- Holds a loose upright rod beside a panel's leg, so that two panels of a pen hinge on it.
- Datum: the rod's axis. The rod is 5 mm thick and must drop in by hand, with 1 to 3 mm of play across the panel.
- The rod's 9 mm ball head must not pass.
- Own leg: a face 8 mm from the axis, 15 mm wide with 1.5 mm rounded edges. Attach here.
- Next panel's leg: a face 8 mm from the axis on the other side, which swings 100° either way about it.
- Another sleeve sits on the same rod, 43 mm away, centre to centre.
- Load: 116 N from the rod, square to the panel.
- All parts carry 0.08 mm of coating. Outdoor use.
- 960,000 a year.

Nearly a million a year pays for multi-slide tooling, so the sleeve is cropped from 1.5 mm DC01 strip and folded round a mandrel in one cycle. It is then tumbled, welded on and powder coated.

The loop is 7 mm wide inside, which gives the 5 mm rod 2 mm of play and stops the 9 mm ball. The inside radii are 2.5 mm, more than the strip's thickness. Its nose stands 5 mm beyond the axis, 3 mm short of the next leg.

The sides close in 18° past square, so the ends meet the middle of the leg's face. That leaves 3.7 mm of flat on each side for the weld and keeps the rod more than 3 mm off the leg. At 35 mm long, the sleeve leaves 8 mm to the next one on the rod.

CAD program (FreeCAD, mm):

```python
"""Sleeve."""

from math import cos, radians, sin, tan
import FreeCAD as App
import Part
from FreeCAD import Vector

STRIP = 1.5  # thickness of the sleeves
SLEEVE_L = 35
SLEEVE_BORE = 7
SLEEVE_R = 2.5
SLEEVE_WEB = SLEEVE_BORE - 2 * SLEEVE_R
NIP = 18  # the sleeve's ends are bent this far past square
ROD_OFF = 8  # from a leg's face to the rod's axis

# A loop of strip round the rod's axis; its ends close in behind the rod and butt on the leg.
nip = radians(NIP)
radius, nose = SLEEVE_R + STRIP / 2, (SLEEVE_BORE + STRIP) / 2
bend_x = nose - radius - radius * sin(nip)
bend_y = SLEEVE_WEB / 2 + radius * cos(nip)
end_x = STRIP / 2 * sin(nip) - ROD_OFF
end_y = bend_y - (bend_x - end_x) * tan(nip)


def strip_side(offset):
    """Edges of one side of the strip, offset outwards from its middle line."""
    dx, dy = -offset * sin(nip), offset * cos(nip)
    mid = radians(90 + NIP) / 2
    r = radius + offset
    points = [
        (end_x + dx, end_y + dy),
        (bend_x + dx, bend_y + dy),
        (nose - radius + r * cos(mid), SLEEVE_WEB / 2 + r * sin(mid)),
        (nose + offset, SLEEVE_WEB / 2),
    ]
    end1, bend1, mid1, web1 = [Vector(x, -y, -SLEEVE_L / 2) for x, y in points]
    end2, bend2, mid2, web2 = [Vector(x, y, -SLEEVE_L / 2) for x, y in points]
    edges = [
        Part.LineSegment(end1, bend1).toShape(),
        Part.Arc(bend1, mid1, web1).toShape(),
        Part.LineSegment(web1, web2).toShape(),
        Part.Arc(web2, mid2, bend2).toShape(),
        Part.LineSegment(bend2, end2).toShape(),
    ]
    return edges, end1, end2


outer, outer1, outer2 = strip_side(STRIP / 2)
inner, inner1, inner2 = strip_side(-STRIP / 2)
butt1 = Part.LineSegment(inner1, outer1).toShape()
butt2 = Part.LineSegment(outer2, inner2).toShape()
profile = Part.Wire(outer + [butt2] + inner[::-1] + [butt1])
sleeve = Part.Face(profile).extrude(Vector(0, 0, SLEEVE_L))

result = sleeve
Part.show(result)
```
